On each end of a gym barbell a rotating sleeve, 50 mm outside, is carried on bronze bushes of 30 mm bore and 38 mm outside diameter. This piece closes the end and keeps the sleeve on; the outer bush's face stops 1 mm short of the bar's end. The bar is 30 mm in diameter, with an M10 thread 25 mm deep in its end face. Plates with a 50.4 mm bore must pass over it, hands brush against it, and at the very worst 100 kg of plates leans outward on it. Six hundred are needed a year.

A plain disc on an M10 cap screw does the job. I make it 49 mm across, 1 mm less than the sleeve, and 15 mm thick. The sleeve's own 50 mm would be too wide: the 11 mm hole lets the cap sit 0.5 mm off centre on its screw, so cap and sleeve together could span 50.5 mm, and a plate with a 50.4 mm bore would jam where they meet. At 49 mm, even off centre, the cap stands no further out than the sleeve, whose own 1 mm chamfer leads the plates up.

It seats on the bar's end face, so tightening the screw does not pinch the sleeve, which keeps its end play. An 18 mm counterbore, 10 mm deep, sinks the screw's head flush, away from hands and plates. That leaves a 5 mm floor, and an M10 x 20 screw then has 15 mm in the bar. The 1 kN push puts about 4 MPa of shear on the floor.

It is turned from free-cutting steel 11SMnPb30, since nothing is welded to it and the work is all lathe cuts. The rims have 1 mm chamfers, and chrome protects it from sweat.

The part in CadQuery (millimetres):

```python
"""End cap."""

import cadquery as cq

HOLE_M10 = 11
EDGE = 1
END_CAP_D = 49  # even 0.5 off centre on its screw, it stands no further out than the 50 mm sleeve
END_CAP_L, END_CAP_SINK, END_CAP_BORE = 15, 10, 18

cap = (
    cq.Workplane("XY")
    .circle(END_CAP_D / 2)
    .extrude(END_CAP_L)
    .edges("%CIRCLE")
    .chamfer(EDGE)
    .faces(">Z")
    .workplane(origin=(0, 0, END_CAP_L))
    .cboreHole(HOLE_M10, END_CAP_BORE, END_CAP_SINK)
)

result = cap
```
